A single horizontal shaft lifts both arms of a life-size stage figure through 70 degrees. It runs in two bearings of 12.72 mm bore, centred 88.9 mm either side of its middle. A 6 mm thick crank is welded on 43 mm to the right of the middle, and must be fixed in angle to the arms. Its hole has a flat: the crank slides on 0.9 mm off centre, then drops into place.

At each end an arm's socket slides on. It has a 13 mm bore and covers 158.5 to 196.5 mm from the middle, where the arm's rod crosses its outer end. Two M5 set screws, at 166.5 and 184.5 mm, hold it. A 60 N push at an arm's end, against the stop, brings 31.5 N m of torque and 1,030 N at the crank. It works indoors; 60 a year.

The push against the stop is the hard case. Between the bearings, the crank's 1,030 N bends the shaft by 1,030 × 131.9 × 45.9 / 177.8 = 35 N m. Together with the torque, the stress at the crank is about 240 MPa. That is right at the yield of S235, so this is S355 bright bar, whose 12.7 mm drawn surface fits the bearings as it comes.

Two flats, 32 mm long and 0.8 mm deep, seat the set screws. They also keep screw marks below the surface, so the sockets still slide off.

A notch in the same plane, 6.2 mm wide, places the crank and sets its angle before welding. All three are milled in one set-up, which keeps arms and crank in step.

The shaft is 390 mm long and ends 1.5 mm inside each socket, clear of the arm's rod. Its ends are chamfered.

CAD program (OpenSCAD, mm):

```openscad
// Shoulder shaft, drawn upright about its middle: z points to its right end.

$fn = 96;

PLATE = 6;
WELD_PLAY = 0.2;  // of the crank in its notch
LEAD_IN = 0.5;
SHAFT_D = 12.7;
SHAFT_L = 390;
FLAT_DEEP = 0.8;  // seats for the sockets' set screws
FLAT_L = 32;
SOCKET_X = 158.5;
SOCKET_SCREWS = [8, 26];
CRANK_X = 43;
CRANK_SEAT = PLATE + WELD_PLAY;  // a notch in the plane of the flats, which places and clocks the crank; under the weld

FLAT_FROM = SOCKET_X + (SOCKET_SCREWS[0] + SOCKET_SCREWS[1]) / 2 - FLAT_L / 2;

// A cylinder on the z axis, centred, with a chamfer at both ends.
module round_bar(d, l, lead_in) {
    rotate_extrude()
        polygon([
            [0, -l / 2],
            [d / 2 - lead_in, -l / 2],
            [d / 2, -l / 2 + lead_in],
            [d / 2, l / 2 - lead_in],
            [d / 2 - lead_in, l / 2],
            [0, l / 2]
        ]);
}

// The cutter of a flat on the -y side, l long about the height z.
module flat(z, l) {
    translate([0, -SHAFT_D / 2, z])
        cube([SHAFT_D, 2 * FLAT_DEEP, l], center = true);
}

difference() {
    round_bar(SHAFT_D, SHAFT_L, LEAD_IN);
    for (s = [-1, 1])
        flat(s * (FLAT_FROM + FLAT_L / 2), FLAT_L);
    flat(CRANK_X, CRANK_SEAT);
}
```
